Wanted: the driving wheel of a toothed belt in a robot's forearm, 400 a year.

Heights are from the motor's mounting face. The shaft is Ø8, has a Ø10 shoulder at 3 and ends at 20. Its key is 3 wide, 12 long with round ends, and stands 1.2 above the shaft. An M3 screw with a Ø12 washer goes into the shaft's end.

The belt is HTD 3M, 6 wide and 297 long, with its middle at 15. The driven wheel, 100.5 away, has 32 teeth and a rim on its outer side only; the ratio is 1:1. The belt is slipped on last, from the outside, while the motor is slack.

Peak torque is 0.38 Nm and top speed about 5,100 rpm, with constant reversing. The drive is dry, under a closed cover. Low inertia helps.

A 1:1 drive means 32 teeth here too, Ø29.8 over the tips. Aluminium 6061-T6 keeps the inertia low. The blank is turned, the keyway broached and the grooves milled.

The toothed part is 7 wide for the 6 mm belt. The driven wheel guides the belt's outer edge, so this one has its single Ø33 rim on the motor side. The outside stays open and the belt slips over it.

Constant reversing would work a loose hub free. The pulley is therefore 17.5 long on 17 mm of shaft, so the end washer clamps it hard against the shoulder. The keyway can then be 0.05 wide of the key and slide on easily. The key's flank carries about 82 N on 9 × 1.2 mm, under 10 MPa. A Ø15 hub leaves 2.1 mm of wall over the keyway.

CAD program (FreeCAD, mm):

```python
"""J5 motor pulley. z = 0 is the middle of the belt, 15 from the motor's mounting face, and +z points back toward the motor."""

import math
import FreeCAD as App
import Part
from FreeCAD import Vector

UP = Vector(0, 0, 1)
DOWN = Vector(0, 0, -1)
LEAD_IN = 0.5

# The motor's shaft
shaft, reach = 8, 20
MOTOR_COLLAR = 3

# A parallel key to DIN 6885
key = 3
keyway = 1.4  # depth in the hub
KEY_PLAY = 0.05  # a pulley's keyway is D10, so that it slides over the key; the end washer clamps it
END_GAP = 0.5  # a keyed pulley is this much longer than its shaft, so that the washer clamps it to the shoulder

# An HTD belt section, and the grooves and rim of its pulleys
pitch = 3
wide = 6
line = 0.38  # from the tips of the teeth to the pitch line
groove = 1.9
deep = 1.3
tip = 0.2  # radius of the teeth's edges
rim = 1.5

PULLEY_RIM, BELT_PLAY = 1.5, 1
J5_FACE = 42
J5_BELT = 57

# The pulley about the middle of its teeth, from low to high, with one rim on the +z side
teeth = 32
hub = 15
low = J5_BELT - J5_FACE - reach - END_GAP
high = J5_BELT - J5_FACE - MOTOR_COLLAR
d = round(teeth * pitch / math.pi - 2 * line, 2)
half = (wide + BELT_PLAY) / 2


def rod(d, low, high, c):
    """A cylinder along z with a lead-in at both ends."""
    cylinder = Part.makeCylinder(d / 2, high - low, Vector(0, 0, low))
    return cylinder.makeChamfer(c, [e for e in cylinder.Edges if isinstance(e.Curve, Part.Circle)])


def toothed():
    """The belt's teeth, with a lead-in at the open end."""
    r = d / 2
    step = 2 * math.pi / teeth
    bottom = r - deep
    centre = bottom + groove / 2  # of the groove's round bottom
    # centre of the rounded edge beside a groove that lies along +x
    v = groove / 2 + tip
    u = math.sqrt((r - tip) ** 2 - v ** 2)
    edge = math.atan2(v, u)
    middle = (edge - math.pi / 2) / 2
    mu, mv = u + tip * math.cos(middle), v + tip * math.sin(middle)
    tu, tv = r * math.cos(edge), r * math.sin(edge)

    edges = []
    for k in range(teeth):
        def at(x, y, a=k * step):
            return Vector(x * math.cos(a) - y * math.sin(a), x * math.sin(a) + y * math.cos(a), -half)

        a = (k + 0.5) * step
        b = (k + 1) * step - edge
        edges += [
            Part.Arc(at(tu, -tv), at(mu, -mv), at(u, -groove / 2)).toShape(),
            Part.LineSegment(at(u, -groove / 2), at(centre, -groove / 2)).toShape(),
            Part.Arc(at(centre, -groove / 2), at(bottom, 0), at(centre, groove / 2)).toShape(),
            Part.LineSegment(at(centre, groove / 2), at(u, groove / 2)).toShape(),
            Part.Arc(at(u, groove / 2), at(mu, mv), at(tu, tv)).toShape(),
            Part.Arc(
                at(tu, tv),
                Vector(r * math.cos(a), r * math.sin(a), -half),
                Vector(r * math.cos(b), r * math.sin(b), -half),
            ).toShape(),
        ]
    prism = Part.Face(Part.Wire(edges)).extrude(Vector(0, 0, 2 * half))

    # the 45 degree cone leaves the lead-in at the lower end
    small = r - LEAD_IN - 1
    tall = 2 * half + 2
    return prism.common(Part.makeCone(small, small + tall, tall, Vector(0, 0, -half - 1)))


def make_j5_motor_pulley():
    pulley = toothed().multiFuse([
        rod(hub, low, high, LEAD_IN),
        rod(round(d + 2 * rim), half, half + PULLEY_RIM, PULLEY_RIM / 4),
    ]).removeSplitter()

    # bore, with a lead-in at both ends
    mouth = shaft / 2 + LEAD_IN
    pulley = pulley.cut(Part.makeCylinder(shaft / 2, high - low + 2, Vector(0, 0, low - 1)))
    pulley = pulley.cut(Part.makeCone(mouth, 0, mouth, Vector(0, 0, low), UP))
    pulley = pulley.cut(Part.makeCone(mouth, 0, mouth, Vector(0, 0, high), DOWN))

    # keyway
    width = key + KEY_PLAY
    slot = Part.makeBox(shaft / 2 + keyway, width, high - low + 2, Vector(0, -width / 2, low - 1))
    return pulley.cut(slot).removeSplitter()


result = make_j5_motor_pulley()
Part.show(result)
```
